A robot arm's round base is closed from below by a floor that also carries the controller board. Origin: the waist's axis at bench level, x toward the supply inlet.

- Fits a 93.2 mm bore with a flat inner panel at x = −45.1.
- Screws up into three columns that end 5.4 mm above the bench, on a 42 mm radius at 90°, 215° and 325°. The screws are 2.9 × 9.5 mm with heads 2.4 mm high, and nothing may touch the bench.
- Holds the board's underside at 10 mm, by 2.9 mm screws at (35, 16), (35, −13), (−38, 13) and (−19.5, −35.5).
- A servo case hangs down to 1 mm above the bench. It covers x ±10 and y from −10.1 to 30.3.
- The wall has an 11 mm wide slot at the inlet, open at the bottom. Close it up to the supply socket, whose underside is at 11.6 mm. Behind the slot the board reaches out to x = 47.1. The wall's outside is 98 mm across.
- Must come out with the board on it. Quantity: 30 a year.

Everything here is set by heights, so the floor is a thin plate with posts. It is printed in PLA with the bosses upward and supports in the screw recesses.

The plate is 2 mm thick and 92.8 mm across, 0.2 mm clear of the bore, with a flat that lets it in one way round. Pads 10 mm across make it 5 mm thick at the columns, so the underside hangs 0.4 mm above the bench. Recesses 2.6 mm deep hide the 2.4 mm heads.

Four 6.5 mm bosses rise 9.6 mm from the underside to the board. Their pilot holes are 8.6 mm deep.

The servo case reaches below the plate's top, so a 42.4 × 22 mm window gives it 1 mm all round.

A tongue 10.6 mm wide fills the slot in the wall and ends 0.2 mm under the socket. Floor, board and socket therefore slide out together.

CAD program (CadQuery, mm):

```python
"""Drum floor. Origin: the waist's axis at the floor's underside, 0.4 mm above the bench."""

from math import cos, radians, sin
import cadquery as cq

SERVO_LENGTH, SERVO_WIDTH = 40.4, 20
SERVO_NOSE = 10.1  # output's axis from the nearer end
PILOT_29 = 2.3
CLEAR_3 = 3.4
HEAD_3 = 6.4
LEAD_IN = 0.4
PRINT_PLAY = 0.2  # a side, between two prints
DRUM_D = 98
DRUM_WALL = 2.4
PORT_W = 11
PORT_GROOVE_X = 47.4
SWITCH_X = -47.5
COLUMN_R = 42
COLUMN_ANGLES = (90, 215, 325)
COLUMN_Z = 5.4
FLOOR_Z, FLOOR_T, FLOOR_PAD_D, FLOOR_SUNK, FLOOR_ROOM = 0.4, 2, 10, 2.6, 1
BOARD_Z, BOARD_T, BOARD_R = 10, 1.6, 44
BOARD_HOLES = [(35, 16), (35, -13), (-38, 13), (-19.5, -35.5)]
BOARD_BOSS_D = 6.5
BOARD_PILOT = 8.6
DRUM_BORE = DRUM_D - 2 * DRUM_WALL


def polar(r, angle):
    return r * cos(radians(angle)), r * sin(radians(angle))


COLUMNS = [polar(COLUMN_R, angle) for angle in COLUMN_ANGLES]


def cylinders(places, d, height):
    return cq.Workplane("XY").pushPoints(places).circle(d / 2).extrude(height)


def block_from(x, width, height):
    """A block that runs from x towards +x, centred across it."""
    return (
        cq.Workplane("XY")
        .box(DRUM_D, width, height, centered=(False, True, False))
        .translate((x, 0, 0))
    )


def drum_plate(height):
    """The floor's outline: the base's bore less the play, clocked by its flat inner panel."""
    return (
        cq.Workplane("XY")
        .circle(DRUM_BORE / 2 - PRINT_PLAY)
        .extrude(height)
        .intersect(block_from(SWITCH_X + DRUM_WALL + PRINT_PLAY, DRUM_D, height))
    )


floor = drum_plate(FLOOR_T).faces(">Z").edges().chamfer(LEAD_IN)

pad_h = COLUMN_Z - FLOOR_Z
floor = (
    floor.union(cylinders(COLUMNS, FLOOR_PAD_D, pad_h).intersect(drum_plate(pad_h)))
    .cut(cylinders(COLUMNS, CLEAR_3, COLUMN_Z))
    .cut(cylinders(COLUMNS, HEAD_3, FLOOR_SUNK))
)

# Board bosses, their pilot holes with a lead-in
floor = (
    floor.union(cylinders(BOARD_HOLES, BOARD_BOSS_D, BOARD_Z - FLOOR_Z))
    .copyWorkplane(cq.Workplane("XY", origin=(0, 0, BOARD_Z - FLOOR_Z)))
    .pushPoints(BOARD_HOLES)
    .cskHole(PILOT_29, PILOT_29 + 2 * LEAD_IN, 90, depth=BOARD_PILOT)
)

for x, height in ((BOARD_R, FLOOR_T), (PORT_GROOVE_X, BOARD_Z + BOARD_T - PRINT_PLAY - FLOOR_Z)):  # a tongue shuts the port under the socket
    tongue = block_from(x, PORT_W - 2 * PRINT_PLAY, height)
    floor = floor.union(tongue.intersect(cylinders([(0, 0)], DRUM_D, height)))

# The cut-out for the servo's case
window = (
    cq.Workplane("XY")
    .center(0, SERVO_LENGTH / 2 - SERVO_NOSE)
    .rect(SERVO_WIDTH + 2 * FLOOR_ROOM, SERVO_LENGTH + 2 * FLOOR_ROOM)
    .extrude(FLOOR_T)
)
floor = floor.cut(window)

result = floor
```
